- One removable cover that serves in three places on a small robot's torso: chest, lower front and lower back.
- Datum: the middle of the edge at the torso's widest point; x runs along the panel, y across.
- It lies on the edges of two side plates, each 3 thick, with middle planes at y = ±28.5. Their straight edges end at x = 104.
- Each side has tabs 7 long and 3 high at x = 14.5, 35.5, 68.5 and 89.5, and a nut for an M3 screw at x = 25 and 79.
- At the lower back it carries an Arduino Uno and a second board, about 50 g; the Uno's M3 holes lie at (6, -24.1), (7.2, 24.1), (58, -19) and (58, 8.9).
- The robot weighs 850 g. When parked it leans back 9°, on its wheels and the lower end (x = 104) of the lower back panel.
- Pupils take it off often, with a screwdriver.
- 600 a year.

Three places with the same edges call for one piece, so every panel gets the controller's four holes whether it carries the board or not. That makes one drawing and one spare for all 600.

It is a flat cover with a 50 g load, and at the lower back its end also bears part of the parked robot's 8.3 N. Even all of that on two tabs, each bearing on about 3 x 3 mm, is under 1 MPa. So 3 mm acrylic cut by laser is enough, and the tabs come flush with its outer face. Eight slots of 7.25 x 3.25 mm take the tabs with 0.25 mm of play, which covers the scatter of extruded sheet, 5% or 0.15 mm. Cast sheet scatters more, and its tabs may not go in. The tabs carry shear, and four M3 screws only hold the panel down.

The width is 65 mm. This covers the sides' outer faces at ±30 mm with 2.5 mm to spare and leaves 2.4 mm of acrylic outside each slot. The length of 104 mm follows the sides' edges. Corners have a 1 mm radius for the hands that take it off.

The part in CadQuery (millimetres):

```python
"""Panel. Chest, lower front and lower back; all have the Arduino Uno's holes, and the last carries it."""

import cadquery as cq

SHEET = 3
PLAY = 0.25                                 # tab in its slot
TAB = 7
CORNER = 1
M3_HOLE = 3.2
PANEL_WIDTH = 65
PANEL_LENGTH = 104
INSIDE = 54                                 # between the side plates
SIDE_X = (INSIDE + SHEET) / 2
PANEL_SCREWS, TAB_REACH = (25, 79), 10.5    # from the belly; a tab stands each side of a screw
UNO_AT = -8
UNO_HOLES = [(14, -24.1), (15.2, 24.1), (66, -19), (66, 8.9)]  # Arduino Uno R3, from its USB end and middle line

screws = [(x, k * SIDE_X) for x in PANEL_SCREWS for k in (1, -1)]
slots = [(x + k * TAB_REACH, y) for x, y in screws for k in (1, -1)]

panel = (
    cq.Workplane("XY")
    .box(PANEL_LENGTH, PANEL_WIDTH, SHEET, centered=(False, True, True))
    .edges("|Z")
    .fillet(CORNER)
    .faces(">Z")
    .workplane(origin=(0, 0, 0))
    .pushPoints(screws + [(UNO_AT + x, y) for x, y in UNO_HOLES])
    .hole(M3_HOLE)
    .faces(">Z")
    .workplane(origin=(0, 0, 0))
    .pushPoints(slots)
    .rect(TAB + PLAY, SHEET + PLAY)
    .cutThruAll()
)

result = panel
```
